In a robot's screwdriver, a sprung nose block slides toward the driver each time a screw goes in. A rod fixed to the driver side must keep the long spring between them straight and end the block's travel. The rod hangs in a collar with a 9.5 mm bore, 10 mm long, locked by an M4 set screw; its top is flush with the collar's. The block has an 8.3 mm through hole, 62 mm long. Its top lies 111 mm below the collar at rest and may come no nearer than 43 mm. The spring is of stainless 304, 12 mm outside and 10 mm inside. The workpiece begins 127 mm below the block's top. The rod sees only the spring's side rub and light end knocks, at every screw, without lubrication. We build 1,000 tools a year.

The rod has two jobs, guiding and stopping, and one shoulder separates them. I turn it against a centre from 303 stainless, which cuts cleanly and doesn't rust. Bare, though, it isn't fit for the spring's rub: the spring is stainless too, and two such steels gall when they rub dry. Before the rod is made, its material must change to free-cutting steel 11SMnPb30, nitrocarburised and oxidised, with a hard layer at least 0.01 mm deep; the sizes stay.

The upper part is 9.46 mm across and 53 mm long: 10 mm in the collar and 43 mm below it. The block's 8.3 mm hole can't pass that shoulder, so the travel ends there. Inside its 0.3 mm chamfer the shoulder overlaps the block by 0.28 mm all round, which is little but enough for light knocks. The same diameter leaves the spring 0.27 mm a side.

Below it the rod is 8 mm for 97 mm, with 0.15 mm a side in the block. The total of 150 mm follows from both ends of the travel. At rest 29 mm still stand in the block, so the rod never has to find the hole again. At the nearest point it ends 97 mm below the block's top, 30 mm short of the workpiece.

CAD program (FreeCAD, mm):

```python
"""Guide rod, upright as it hangs; z = 0 is its top, flush with the collar's.

SHELF_Z and NOSE_TOP are heights in the whole tool: of the collar's top, and of the block's top at rest.
"""

import FreeCAD as App
import Part
from FreeCAD import Vector

LEAD_IN = 0.3
PILOT_PLAY = 0.04
SHELF_Z = 39
NOSE_TOP = -82
ROD_D = 8
ROD_HEAD = 9.5
ROD_LENGTH = 150
NOSE_FLOAT = 68


def guide_rod():
    """Its shoulder ends the nose's float."""
    shoulder_z = NOSE_TOP + NOSE_FLOAT - SHELF_Z
    shank = Part.makeCylinder(ROD_D / 2, ROD_LENGTH + shoulder_z, Vector(0, 0, -ROD_LENGTH))
    head = Part.makeCylinder((ROD_HEAD - PILOT_PLAY) / 2, -shoulder_z, Vector(0, 0, shoulder_z))

    # a lead-in on each square outer corner
    foot = [e for e in shank.Edges
            if isinstance(e.Curve, Part.Circle) and abs(e.CenterOfMass.z + ROD_LENGTH) < 1e-6]
    rims = [e for e in head.Edges if isinstance(e.Curve, Part.Circle)]
    shank = shank.makeChamfer(LEAD_IN, foot)
    head = head.makeChamfer(LEAD_IN, rims)
    return shank.fuse(head).removeSplitter()


result = guide_rod()
Part.show(result)
```
